The front cover of a 3U battery case comes off by hand, without tools, and lets air through. 4,000 a year; 0 to 40 °C; flame-retardant, because batteries lie behind it.

Datum: the middle of the case's front edge plane.
- Case: 432 wide, 130 high outside, 429 inside. The cover's rim stops on its front edge.
- Rack ears stand along both sides, 432 apart, and reach 21 ahead.
- Both case sides have windows from 17 to 25 behind the edge, 18 high, centred 40 above and below the middle. The frame inside has notches there, 22 high.
- A third notch on each side, 15.4 high at mid-height, can set the cover's height.
- Plugs, handles and leads reach 35 ahead of the edge, up to 200 either side of the middle.
- The plugs' receptacles, along the top, reach 16 ahead and 62.1 above the middle; the plugs reach 60.8 above it.
- The cover may reach 50 ahead.

Pull-off force: 20 to 60 N in all.

Grille, latches and finger recesses come in one PC-ABS V0 moulding. It is 47 mm deep with a 3 mm face, so 44 mm is free inside. Walls are 2.5 mm, but 2 mm at the top and bottom. The rim is 431 mm wide over its pads, 0.5 mm clear of each ear.

At 2.5 mm the top wall would clear the plugs' receptacles by only 0.1 mm, less than the 0.2 mm that the cover can drop, so it could foul them. At 2 mm it clears them by 0.6 mm, and by 0.4 mm when the cover has dropped. The bottom wall is as thin, so the cover fits whichever way up it is put on.

Honeycomb cells at 9.6 mm pitch with 1.3 mm ribs leave about two thirds of the grille open.

Four latches, 17 mm wide, taper from 1.7 mm at the root. Their barbs reach 1.1 mm into the case windows, and 30° return faces let go under a pull. Bending them 1.1 mm takes 6 to 7 N each, so the cover should come off near 25 to 30 N; this needs a test. Two tapered blades, 30 mm long, enter first and set the height within 0.2 mm.

The mould needs a slide at each end for recess and barbs. The recesses give fingers a ledge only about 1.9 mm deep, the weak point of the grip.

The model, in CadQuery:

```python
"""Bezel, the front cover. The middle of its rim is the datum; z runs ahead and y up."""

import cadquery as cq
from math import cos, radians, sin, tan

WIDTH = 432
HEIGHT = 130
BEZEL_D = 47
SKIN = 1.5
INNER_W = WIDTH - 2 * SKIN
WALL, DRAFT = 2.5, 1
TOP_WALL = 2  # top and bottom walls, thinner to clear the plugs' receptacles
COLLAR_W, COLLAR_D, COLLAR_R = 430.2, 16, 3
FACE_W, FACE_H, FACE_R, FACE_T, FACE_BLEND = 407, 125.5, 9, 3, 1
CELL_PITCH, ROW_PITCH, CELL_SIDE, RIB = 9.6, 5.3, 2, 1.3
COLUMNS, ROWS, GRILLE_H, GRILLE_SINK = 41, 20, 111, 0.5
GRILLE_W = COLUMNS * CELL_PITCH
GRIP_FROM, GRIP_TO, GRIP_H, GRIP_FLOOR_H, GRIP_X = 26.5, 43, 78, 62, 203.5  # finger recesses
LATCH_PITCH, LATCH_W, PAD = 80, 17, 0.4
LATCH_T = 1.5
LATCH_L = 24
BARB_AT = 17
BARB = 1.3
BARB_ANGLE = 30
LATCH_PLAY = 0.2
PILOT_L, PILOT_W, PILOT_TIP = 30, 15, 6  # a tapered blade at each end leads the latches and sets the height


def bezel_body(wall=0):
    """The outside, or the room that a wall leaves."""
    lean = 2 * COLLAR_D * tan(radians(DRAFT))
    rows = [
        (0, COLLAR_W, HEIGHT, COLLAR_R),
        (COLLAR_D, COLLAR_W - lean, HEIGHT - lean, COLLAR_R),
        (BEZEL_D - FACE_T * wall / WALL, FACE_W + wall / 2, FACE_H, FACE_R),
    ]
    sections = [
        cq.Sketch()
        .rect(w - 2 * wall, h - 2 * TOP_WALL * wall / WALL)
        .vertices()
        .fillet(r - wall * 0.8)
        .moved(cq.Location((0, 0, z)))
        for z, w, h, r in rows
    ]
    body = cq.Workplane("XY").placeSketch(*sections).loft(ruled=True).edges(">Z").fillet(FACE_BLEND)
    if not wall:
        pads = (  # pads narrow the gap to the ears
            cq.Workplane("XY")
            .rarray(COLLAR_W - 2, LATCH_PITCH, 2, 2)
            .rect(2 + 2 * PAD, LATCH_W)
            .extrude(COLLAR_D, taper=DRAFT)
        )
        body = body.union(pads)
    return body


def grips(wall=0):
    """The two finger recesses, or the walls behind them."""
    sections = []
    for x, high, inset, lean in ((GRIP_X - wall, GRIP_FLOOR_H, 0.4, DRAFT), (WIDTH / 2, GRIP_H, 0, 0)):
        plane = cq.Plane(
            origin=(x, 0, GRIP_FROM - wall + inset),
            xDir=(0, 1, 0),
            normal=(cos(radians(lean)), 0, sin(radians(lean))),
        )
        h = GRIP_TO - GRIP_FROM + 2 * (wall - inset)
        sections.append(cq.Sketch().push([(0, h / 2)]).rect(high + 2 * wall, h).moved(plane.location))
    return cq.Workplane("XY").placeSketch(*sections).loft().mirror("YZ", union=True)


def bezel_room():
    return bezel_body(WALL).cut(grips(WALL))


def grille_window():
    return cq.Workplane("XY", origin=(0, 0, BEZEL_D - FACE_T)).box(
        GRILLE_W, GRILLE_H, FACE_T, centered=(True, True, False)
    )


def honeycomb():
    """The grille, column by column; its cells narrow toward the face."""
    roof, depth = ROW_PITCH - CELL_SIDE, FACE_T - GRILLE_SINK
    corners = [(0, CELL_SIDE / 2 + roof), (-CELL_PITCH / 2, CELL_SIDE / 2), (-CELL_PITCH / 2, -CELL_SIDE / 2)]
    cell = (
        cq.Workplane("XY")
        .polyline(corners + [(-x, -y) for x, y in corners])
        .close()
        .offset2D(-RIB / 2, "intersection")
        .extrude(depth, taper=DRAFT)
        .val()
    )
    centres = [
        (x, ((ROWS - 1) / 2 - row) * ROW_PITCH)
        for row in range(-1, ROWS + 1)
        for x in ((-CELL_PITCH / 2, CELL_PITCH / 2) if row % 2 else (0,))
    ]
    cells = cq.Workplane("XY").pushPoints(centres).eachpoint(lambda loc: cell.moved(loc), True)
    column = cq.Workplane("XY").box(CELL_PITCH, GRILLE_H, depth, centered=(True, True, False)).cut(cells).val()
    return (
        cq.Workplane("XY", origin=(0, 0, BEZEL_D - FACE_T))
        .rarray(CELL_PITCH, 1, COLUMNS, 1)
        .eachpoint(lambda loc: column.moved(loc), True)
    )


def latches():  # barbs with a lead-in and a return that lets go under a pull, and the pilot blade between them
    x = INNER_W / 2 - LATCH_PLAY
    run = 1 / tan(radians(BARB_ANGLE))
    crest = BARB_AT + (BARB - LATCH_PLAY) * run
    profile = [
        (COLLAR_W / 2 - WALL, 0),
        (x - LATCH_T + 0.3, -LATCH_L),
        (x - 0.3, -LATCH_L),
        (x + BARB, -crest - 1),
        (x + BARB, -crest),
        (x, BARB * run - crest),
        (x, 0),
    ]
    tip = LATCH_W / 2 - LATCH_L / tan(radians(87))
    taper = (  # tapered, to find its slot
        cq.Workplane("YZ", origin=(0, -LATCH_PITCH / 2, 0))
        .polyline([(-LATCH_W / 2, 0), (-tip, -LATCH_L), (tip, -LATCH_L), (LATCH_W / 2, 0)])
        .close()
        .extrude(WIDTH)
    )
    barbs = (
        cq.Workplane("XZ", origin=(0, -LATCH_PITCH / 2, 0))
        .polyline(profile)
        .close()
        .extrude(LATCH_W / 2, both=True)
        .intersect(taper)
        .mirror("XZ", union=True)
    )
    sections = [
        cq.Sketch().push([(x - thick / 2, 0)]).rect(thick, width).moved(cq.Location((0, 0, z)))
        for z, width, thick in (
            (0, PILOT_W, x + WALL - COLLAR_W / 2),
            (-PILOT_L / 2, PILOT_W - 0.4, LATCH_T),
            (-PILOT_L, PILOT_TIP, 1),
        )
    ]
    pilot = cq.Workplane("XY").placeSketch(*sections).loft(ruled=True)
    return barbs.union(pilot).mirror("YZ", union=True)


def make_bezel():
    return (
        bezel_body()
        .cut(bezel_room())
        .cut(grips())
        .cut(grille_window())
        .union(latches())
        .union(honeycomb(), clean=False, glue=True)
    )


result = make_bezel()
```
